Each converter must show its ratings and lead colours for as long as it is in service. The place for this is the roof of its anodised aluminium case, 41 mm long and 23.6 mm wide, with a 2 mm radius along both long edges. The roof can reach about 100 °C, and gets splashes, dirt and the odd wipe with a rag. The information goes on last, after the final electrical test, on 100,000 units a year. It may add up to 0.5 mm to the height. Make it as large as the roof sensibly allows, because the text is small.

Paper would soak up the splashes, so this is self-adhesive polyester film, 0.1 mm thick, cut from the roll on a steel-rule die.

The roof is flat over 23.6 - 2 x 2 = 19.6 mm. The label is 18.5 mm wide, to use that flat without bending film over the rounded edges, where it would tend to lift. This leaves 0.55 mm of room a side. The die cuts the width to about ±0.25 mm, and the label, applied against a guide, lands up to about 0.3 mm off, so an edge can stray 0.125 + 0.3 = 0.425 mm and still lies on the flat. A label 19.5 mm wide would have only 0.05 mm a side, and could run 0.375 mm onto the radius. Its length is 31 mm, which leaves 5 mm of roof at each end. The corners have a 2 mm radius, because a sharp corner is the first thing a rag catches.

The model, in FreeCAD:

```python
"""Label."""

import FreeCAD as App
import Part
from FreeCAD import Vector

LABEL_L, LABEL_W, LABEL_T, LABEL_R = 31, 18.5, 0.1, 2  # rating label, without its print

label = Part.makeBox(LABEL_L, LABEL_W, LABEL_T, Vector(-LABEL_L / 2, -LABEL_W / 2, 0))
corners = [e for e in label.Edges if abs(e.Length - LABEL_T) < 1e-6]
label = label.makeFillet(LABEL_R, corners)

result = label
Part.show(result)
```
